Heat from a driver board has to reach the motor housing beneath it, without electrical contact. Your part fills the gap.

Measured from the motor flange and the motor's middle line, in mm:

- The board's underside stands 0.5 above the housing, held by two spacers 7 across at 21, 13.5 to each side.
- The housing's top starts at 6.5 and is 35 wide, with edges rounded 0.8. A groove crosses it from 46.35.
- The board covers 1.5 to 54 and is 62 wide.

The board is screwed down by hand and may come off for repair. The housing reaches about 65 °C. We make 10,000 motors a year, with one piece in each.

The gap is thin, flat and must insulate, so a soft sheet suits it: filled silicone, cut on a steel-rule die. At 0.6 thick it is squeezed by 0.1 mm, or 17%. It then touches both faces without bowing the board, and it lifts off again for repair.

It covers what flat metal there is: from 8 to 46, just short of the groove, and 34 of the 35 mm width, which just reaches the rounded edges.

The spacers stand near its edges. A 9 mm hole round each would reach 13.5 + 4.5 = 18 mm from the middle line, past the pad's edge at 17. I therefore open each into a bay, 9 wide and 8 deep. That leaves 1 mm round the spacer, so the fitter can lay the pad down by eye. All corners are rounded, which spares the die's rule and keeps the sheet from tearing. About 1,150 mm² remains to carry heat.

CAD program (build123d, mm):

```python
"""Thermal pad."""

from build123d import *

BOARD_SCREWS = [(21, -13.5), (21, 13.5)]
PAD_T, PAD_XS, PAD_W, PAD_CUT_OUT = 0.6, (8, 46), 34, 9


def pad_points():
    """The thermal pad's outline, (x, y, corner radius), with a bay for each spacer."""
    (x0, x1), half, bay = PAD_XS, PAD_W / 2, PAD_CUT_OUT / 2
    x, y = BOARD_SCREWS[1]
    upper = [(x1, half, 2), (x + bay, half, 1), (x + bay, y - bay, 3), (x - bay, y - bay, 3), (x - bay, half, 1), (x0, half, 2)]
    return upper + [(x, -y, r) for x, y, r in upper[::-1]]


with BuildPart() as pad:
    with BuildSketch() as outline:
        Polygon(*[p[:2] for p in pad_points()], align=None)
        for x, y, r in pad_points():
            fillet(outline.vertices().sort_by_distance((x, y, 0))[0], r)
    extrude(amount=PAD_T)

result = pad.part
```
